- **What it does:** feeds one pole of three C13 outlets in a row and grips their plug blades.
- **Datum:** floor of its channel in the outlet block, at the row's centre; z towards the plugs, x along the row.
- **Channel:** 61.2 x 6 mm, open from z = 0 back to a cover at z = -8.
- **Contact chambers:** 12.7 x 5.9 mm at the channel's floor, centred at x = -24, 0 and 24, narrowing evenly to 12.3 x 5.5 mm at their end, z = 18. Line's and neutral's lack a 4 mm corner at their low-x end.
- **Blades:** 4 mm along x, 2 mm thick, reaching down to z = 7.5. Line and neutral: x = -22, 2, 26. Earth: x = -26, -2, 22.
- **Outlet face:** z = 19.5. Live metal stays 5 mm behind it.
- **Wire terminal:** 6.3 x 0.8 mm push-on (IEC 61210), 8 mm long, starting at z = -13.2. It leaves through a slot 8.6 x 1.2 mm on the channel's centreline, at x = -10 for line and neutral and x = 10 for earth. Towards the channel the slot widens at 45 degrees, from z = -9.2 to 11 x 3.6 mm at z = -8.
- **Current:** 16 A in all.
- **Grip:** a plug has three blades and must pull out with 10 to 50 N.
- **Quantity:** twelve a strip, 240,000 a year.

The earth positions are the line positions turned end for end, so one piece serves all three poles. At 240,000 a year it suits a progressive die.

Tab and contacts come from one strip of hard phosphor bronze, tinned. The terminal fixes it at 0.8 mm. The strip folds into a channel 5.6 mm wide, whose walls rise into three pairs of leaves. Flared tips lead the blade in and end 5.7 mm behind the outlet face.

The throat, at z = 12, is 0.7 mm wide, so a blade moves each leaf by 0.65 mm. Because the channel's walls bend too, I estimate 11 N a leaf. Six leaves at 0.17 friction give 11 N of pull-out, close to the lower limit and to be tested.

The tab is lanced from the channel and stepped to its middle. The far wall gives up its metal there, leaving a neck of 5 x 0.8 mm: 16 / 4 = 4 A/mm2. A shoulder 7.6 mm wide stops the terminal.

The model, in CadQuery:

```python
"""Rail, as it lies for line and neutral. Its z = 0 is 17 mm above the brief's datum, towards the plugs."""

from math import cos, radians, sin, tan
import cadquery as cq

OUTLET_PITCH = 24
OUTLETS = [OUTLET_PITCH * i for i in (-1, 0, 1)]
POLES = {"line": (2, 7), "earth": (-2, 0), "neutral": (2, -7)}
FLANGE_T = 2.5
GROOVE_DEPTH = 18
WALL = 1.5
FLOOR = FLANGE_T - GROOVE_DEPTH - WALL  # the channel's floor, z = 0 in the brief
BAY_W = 61.2
BAY_DEPTH = 8
SEAT = FLOOR - BAY_DEPTH  # the cover lies here
COVER_T = 2
CATCH_H = COVER_T + 0.2
CATCH_BAR = 3
RIM = SEAT - CATCH_H - CATCH_BAR
RAIL_T, RAIL_R, RAIL_GAP = 0.8, 1.6, 4
RAIL_L, RAIL_H = BAY_W - 1, BAY_DEPTH - 0.2
RAIL_FOLD = FLOOR - RAIL_H + RAIL_R + RAIL_T  # where the walls begin to turn into the channel's bottom
LEAVES = [x + POLES["line"][0] for x in OUTLETS]
LEAF_W, LEAF_ROOT, LEAF_FILLET = 5, FLOOR + 2, 1
THROAT, FLARE, FLARE_ANGLE = -5, 1.8, 30  # the tips lie 5.7 behind the face: reinforced insulation at 250 V
THROAT_GAP = 0.5  # the bend opens it to 0.7; each leaf presses a 2 mm blade with 11 N
TAB_X, TAB_ROOT_W, TAB_RELIEF, TAB_STEP = -10, 7.6, 1, 45
TAB_W, TAB_L, TAB_HOLE, TAB_HOLE_AT = 6.3, 8, 1.65, 4.5
TAB_END = RIM - TAB_L  # its tip is tapered in width and tumbled instead of coined


def rail_lines():
    """The middle of the rail's metal as (y, z): from the tip of one leaf round to the tip of the other, and along the tab."""
    wall, throat = (RAIL_GAP + RAIL_T) / 2, (THROAT_GAP + RAIL_T) / 2
    tip = (throat + FLARE * sin(radians(FLARE_ANGLE)), THROAT + FLARE * cos(radians(FLARE_ANGLE)))
    side = [(wall, FLOOR - RAIL_H + RAIL_T / 2), (wall, LEAF_ROOT), (throat, THROAT), tip]
    step = RAIL_FOLD - (RAIL_R + RAIL_T / 2) * tan(radians(TAB_STEP / 2))
    tab = [(-wall, FLOOR), (-wall, step), (0, step - wall / tan(radians(TAB_STEP))), (0, TAB_END)]
    return [(-y, z) for y, z in side[::-1]] + side, tab


def tab_outline():
    """The tab's corners as (x, z): a tapered tip, and a shoulder that stops the terminal."""
    half = [(TAB_W / 2 - 1, TAB_END), (TAB_W / 2, TAB_END + 1), (TAB_W / 2, RIM), (TAB_ROOT_W / 2, RIM), (TAB_ROOT_W / 2, FLOOR)]
    return [(TAB_X + x, z) for x, z in half] + [(TAB_X - x, z) for x, z in half[::-1]]


def flank(line):
    """The straight runs of the metal's surface on the left of a line, as pairs of (y, z), with room for the bends."""
    points = [cq.Vector(y, z) for y, z in line]
    runs = [(b - a).normalized() for a, b in zip(points, points[1:])]
    bends = [(RAIL_R + RAIL_T / 2) * tan(u.getAngle(v) / 2) for u, v in zip(runs, runs[1:])]
    trims = [0] + bends + [0]
    straights = []
    for i, run in enumerate(runs):
        side = cq.Vector(-run.y, run.x) * (RAIL_T / 2)
        start = points[i] + run * trims[i] + side
        end = points[i + 1] - run * trims[i + 1] + side
        straights.append(((start.x, start.y), (end.x, end.y)))
    return straights


def folded(line, outline):
    """Strip that follows a line, cut to an outline."""
    left, right = flank(line), flank(line[::-1])
    strip = cq.Workplane("YZ", origin=(-RAIL_L, 0, 0)).moveTo(*right[-1][1])
    for side in (left, right):
        strip = strip.lineTo(*side[0][0]).lineTo(*side[0][1])
        for start, end in side[1:]:
            strip = strip.tangentArcPoint(start, relative=False).lineTo(*end)
    return strip.close().extrude(2 * RAIL_L).intersect(outline)


channel, tab = rail_lines()
front = cq.Workplane("XZ", origin=(0, RAIL_GAP, 0))
leaves = (
    front.pushPoints([(x, FLOOR / 2) for x in LEAVES])
    .rect(LEAF_W, -FLOOR)
    .extrude(2 * RAIL_GAP)
)
notch = (
    front.moveTo(TAB_X, RAIL_FOLD + RAIL_T / 2 - RAIL_H / 2)
    .rect(TAB_ROOT_W + 2 * TAB_RELIEF, RAIL_H)
    .extrude(2 * RAIL_GAP)
    .edges("|Y")
    .fillet(RAIL_T / 2)
)
comb = (
    front.moveTo(0, FLOOR - BAY_DEPTH / 2)
    .rect(RAIL_L, BAY_DEPTH)
    .extrude(2 * RAIL_GAP)
    .union(leaves)
    .edges(cq.selectors.BoxSelector((-RAIL_L / 2 + 0.1, -1, FLOOR - 1), (RAIL_L / 2 - 0.1, 1, FLOOR + 1)))
    .fillet(LEAF_FILLET)
    .cut(notch)
)
hole = front.moveTo(TAB_X, TAB_END + TAB_HOLE_AT).circle(TAB_HOLE / 2).extrude(2 * RAIL_GAP)
blade = front.polyline(tab_outline()).close().extrude(2 * RAIL_GAP).cut(hole)

# the far wall gives the tab its metal
far_wall = cq.Workplane("XY", origin=(TAB_X, RAIL_GAP / 2, FLOOR - RAIL_H)).box(
    TAB_ROOT_W + 2 * TAB_RELIEF, RAIL_GAP, RAIL_H, centered=(True, True, False)
)
rail = folded(channel, comb).cut(far_wall).union(folded(tab, blade))

result = rail
```
